A wheeled machine stands on four castors, each held out from the base by an arm on top of an upright steel bracket. Design the arm. The datum is the castor stem's axis, at the arm's underside.

- The bracket's top edge supports the arm from below: 80 mm wide and 6 mm thick, 102 to 108 mm behind the stem. The two become one unit before coating.
- The castor has an M12 stud, 24 mm long above a 22 mm shoulder that bears on the underside.
- An M12 dome nut, 18 mm across flats with 14.4 mm of thread depth, closes it from above.
- Load: up to 810 N upward, when one castor takes the whole machine at a threshold. The wheel can trail 24 mm beyond the stem.
- Seen and touched; wiped clean.
- 240 a year.

The stud and nut set the least thickness. With a 24 mm stud and a nut 14.4 mm deep, a plate under 9.6 mm would let the stud bottom before the nut clamps. I take 12 mm, which leaves 12 mm of thread in the nut.

Strength follows easily. 810 N × 126 mm = 102 N m at the bracket, and 80 × 12 mm there gives 53 MPa.

Mild steel S235 welds to the bracket and can be laser-cut with its hole in one pass. The outline follows the moment: 80 mm wide over the bracket's edge, then tapering straight to a nose of 15 mm radius round the stem. That leaves 8.5 mm of metal beside the 13 mm hole. A 6 mm parallel strip at the back covers the bracket's edge for the weld. The top edge of the heel is rounded to 4 mm.

The model, in CadQuery:

```python
"""Castor arm."""

from math import acos, atan2, cos, hypot, sin

import cadquery as cq

CLEAR = {3: 3.4, 4: 4.5, 5: 5.5, 6: 6.6, 8: 9, 12: 13}  # ISO 273
BRACKET_W = 80
BRACKET_FACE = 108
CASTOR_ARM_T, CASTOR_NOSE, CASTOR_ARM_BACK, CASTOR_HEEL_R = 12, 15, 6, 4

heel_x, heel_y = BRACKET_W / 2, CASTOR_ARM_BACK - BRACKET_FACE
nose_angle = atan2(heel_y, heel_x) + acos(CASTOR_NOSE / hypot(heel_x, heel_y))
nose_x, nose_y = CASTOR_NOSE * cos(nose_angle), CASTOR_NOSE * sin(nose_angle)

result = (
    cq.Workplane("XY")
    .moveTo(-nose_x, nose_y)
    .lineTo(-heel_x, heel_y)
    .lineTo(-heel_x, -BRACKET_FACE)
    .lineTo(heel_x, -BRACKET_FACE)
    .lineTo(heel_x, heel_y)
    .lineTo(nose_x, nose_y)
    .threePointArc((0, CASTOR_NOSE), (-nose_x, nose_y))
    .close()
    .moveTo(0, 0)
    .circle(CLEAR[12] / 2)
    .extrude(CASTOR_ARM_T)
    .faces("<Y")
    .edges(">Z")
    .fillet(CASTOR_HEEL_R)
)
```
